Inside a switch, this lever passes the handle's turning to a cam that runs loose on the same axis. Measure from the shaft axis and from the flange face the lever seats on.

The shaft there is 19 across with two flats 15 apart, for 2.55 of length. A fixed bush begins at 2.7. The cam lies between 2.9 and 5.9. It has a curved window from 20.3 to 26.8 radius, whose ends suit a driver 12 wide; the cam must be free to run 42° ahead before the driver meets the other end.

A light spring's leg, 1.4 thick, also has to bear on the driver, centred 10 from the flange. Another lever sweeps past at 11.2.

The worst load is 13 N m from the handle, either way. Pivots are greased. One per switch: 3,000 a year.

The lever must sit in a 2.7 mm space yet drive something further along the axis. One bent ear does that: 2.5 mm S355, laser-cut, bent and zinc-plated.

The hub is 28 across, with a 19.2 hole and flats 15.2 apart, 0.2 of play on the shaft. A tongue 12 wide leaves it and turns up square at 24 radius. The ear occupies 22.75 to about 26 radius at its corners, inside the cam's window.

The ear reaches 10.8 from the flange. That carries it through the cam and under the whole of the spring's leg, and still clears the passing lever by 0.4.

At 13 N m the ear pushes with 13,000 / 24 = about 540 N. The tongue, bent in its own plane 10 mm from the hub's edge, sees about 90 MPa. The cam sits 3 mm to one side of it, which adds about 80 MPa of shear in twist. Together that is under half of S355's yield.

CAD program (CadQuery, mm):

```python
"""Drive lever. Keyed to the shaft; its ear stands in the cam's window.
Z = 0 is the flange face, and distances from it run toward -Z."""

from math import copysign
import cadquery as cq

SHEET, PLATE = 1.5, 3
WIDTH = 215
SIDE = WIDTH / 2
DRIVE_T, DRIVE_R, DRIVE_W, DRIVE_SEAT, DRIVE_FLATS, DRIVE_Y = 2.5, 24, 12, 19, 15, 91.6
LEVER_Y = SIDE - SHEET - 0.2
EAR_R = 2.5


def ear(reach, sides, high, thickness):
    """Tongue along +X between two sides, bent square at the reach; its plate lies on the same side of Z = 0 as its tip."""
    root, inner, outer, face = reach - 13, reach - thickness / 2, reach + thickness / 2, copysign(thickness, high)
    middle = (sides[0] + sides[1]) / 2
    return (
        cq.Workplane("XZ", origin=(0, sides[1], 0))
        .polyline([(root, 0), (outer, 0), (outer, high), (inner, high), (inner, face), (root, face)])
        .close()
        .extrude(sides[1] - sides[0])
        .edges(cq.selectors.NearestToPointSelector((outer, middle, 0)))
        .fillet(EAR_R + thickness)
        .edges(cq.selectors.NearestToPointSelector((inner, middle, face)))
        .fillet(EAR_R)
    )


def double_d(d, flats):
    return cq.Sketch().circle(d / 2).rect(2 * d, flats, mode="i")


seat = cq.Workplane("XY").placeSketch(double_d(DRIVE_SEAT + 0.2, DRIVE_FLATS + 0.2)).extrude(-DRIVE_T)

lever = (
    cq.Workplane("XY")
    .circle(14)
    .extrude(-DRIVE_T)
    .cut(seat)
    .union(ear(DRIVE_R, (-DRIVE_W / 2, DRIVE_W / 2), DRIVE_Y - LEVER_Y + PLATE + 0.4, DRIVE_T))
)

result = lever
```
